- Holds the two bearings of a 20 mm axle that carries a small driven wheel on a rover's front arm.
- Datum: outer face of the arm's welded side plate. The plate is 5 mm thick, with a 54.3 mm hole and four M5 threads on a 70 mm circle. The unit must go in and out from outside.
- Bearings: two 6204-2RS (20 x 47 x 14), sealed on both sides. Their far faces lie 44 mm inside and 13 mm outside the datum, and sprockets turn 2 mm beyond each.
- The axle's shoulders between the bearings are 29 mm apart. Tolerances must not preload the pair.
- Worst loads: 900 N upward on the wheel, 80.5 mm outside the datum; chain pulls of 1,450 N at 70 mm inside and 820 N at 19 mm outside.
- Grit and dust. Two needed yearly.

A welded plate cannot hold a bearing fit, so both seats belong in one turned piece that the plate only clamps. I turn it from 6061-T6, 57 mm long and 54 mm in diameter, with an 84 x 7 mm flange that lands on the plate's outer face. Four 5.5 mm holes, drilled in a jig, take the screws.

The wheel's load acts 74.5 mm outside the outer bearing's middle, on a span of 43 mm. That bearing carries 900 x 117.5 / 43 = 2.5 kN from it and at most 2.2 kN from the chains, only 7 MPa on its seat.

The outer seat is 46.98 mm and 14 mm deep, and locates the axle. The inner one is 46.99 mm and 14.5 mm deep. Its bearing stops against the axle's shoulder and stays clear of the housing's, so nothing is squeezed. Between them a 42 mm bore leaves shoulders of about 2.5 mm.

The part in FreeCAD (millimetres):

```python
"""Filler cartridge: the bearing housing of the small wheel's axle.

z = 0 is its inner end, 44 mm inside the plate's outer face, and z points outward. Stations (_Y) count outward from the middle of the rover.
"""

import math
import FreeCAD as App
import Part
from FreeCAD import Vector


def sin(degrees):
    return math.sin(math.radians(degrees))


def cos(degrees):
    return math.cos(math.radians(degrees))


def polar(radius, degrees, centre=(0, 0)):
    return centre[0] + radius * cos(degrees), centre[1] + radius * sin(degrees)


TUBE = 25
PLATE = 5
LEAD_IN = 0.5
CLEAR = {3: 3.4, 4: 4.5, 5: 5.5, 6: 6.6, 8: 9, 10: 11}  # ISO 273 medium
B6204_OUTSIDE, B6204_WIDTH = 47, 14
SPROCKET_LENGTH = 28
HOUSING_FIT = -0.02
LIGHT_FIT = -0.01
SEAT_PLAY = 0.5
RING = 2
FRAME_Y = 170  # inner face of the side frames
PLATE_Y = FRAME_Y + TUBE
ROW_Y = 126  # inner face of the sprocket at the housing's inner end
HOUSING_Y = ROW_Y + SPROCKET_LENGTH + RING
HOUSING_BORE = 42
CARTRIDGE_D, CARTRIDGE_FLANGE_D, CARTRIDGE_FLANGE, CARTRIDGE_CIRCLE, CARTRIDGE_END_Y = 54, 84, 7, 70, 213
CARTRIDGE_HOLES = [polar(CARTRIDGE_CIRCLE / 2, 90 * k) for k in range(4)]


def drill_at(places, d, depth):
    """Holes that enter at each place and run against z."""
    return Part.makeCompound([Part.makeCylinder(d / 2, depth, place, Vector(0, 0, -1)) for place in places])


def broken(section, *corners, size=LEAD_IN):
    """A half section with the listed corners chamfered."""
    points = []
    for k, here in enumerate(section):
        if k in corners:
            for step in (-1, 1):
                along = section[(k + step) % len(section)] - here
                along.normalize()
                points.append(here + along * size)
        else:
            points.append(here)
    return points


def turned(section):
    """A half section in the XZ plane revolved about z."""
    face = Part.Face(Part.makePolygon(section + [section[0]]))
    return face.revolve(Vector(0, 0, 0), Vector(0, 0, 1), 360)


# seats: diameter, depth
FIXED_SEAT, FREE_SEAT = (B6204_OUTSIDE + HOUSING_FIT, B6204_WIDTH), (B6204_OUTSIDE + LIGHT_FIT, B6204_WIDTH + SEAT_PLAY)


def housing_bore(length, low=FREE_SEAT, high=FIXED_SEAT):
    low_d, low_depth = low
    high_d, high_depth = high
    return [(high_d / 2, length), (high_d / 2, length - high_depth), (HOUSING_BORE / 2, length - high_depth), (HOUSING_BORE / 2, low_depth), (low_d / 2, low_depth), (low_d / 2, 0)]


FLANGE_Y = PLATE_Y + PLATE


def cartridge_section(start):
    r, flange, length = CARTRIDGE_D / 2, FLANGE_Y - start, CARTRIDGE_END_Y - start
    outside = [(r, 0), (r, flange), (CARTRIDGE_FLANGE_D / 2, flange), (CARTRIDGE_FLANGE_D / 2, flange + CARTRIDGE_FLANGE), (r, flange + CARTRIDGE_FLANGE), (r, length)]
    points = [Vector(x, 0, z) for x, z in outside + housing_bore(length)]
    return broken(points, 0, 2, 3, 5, 6, 11)


section = cartridge_section(HOUSING_Y)
start = HOUSING_Y
flange_y = FLANGE_Y
flange = CARTRIDGE_FLANGE
holes = CARTRIDGE_HOLES
d = 5

housing = turned(section)
housing = housing.cut(drill_at([Vector(x, y, flange_y + flange - start) for x, y in holes], CLEAR[d], flange))

result = housing
Part.show(result)
```
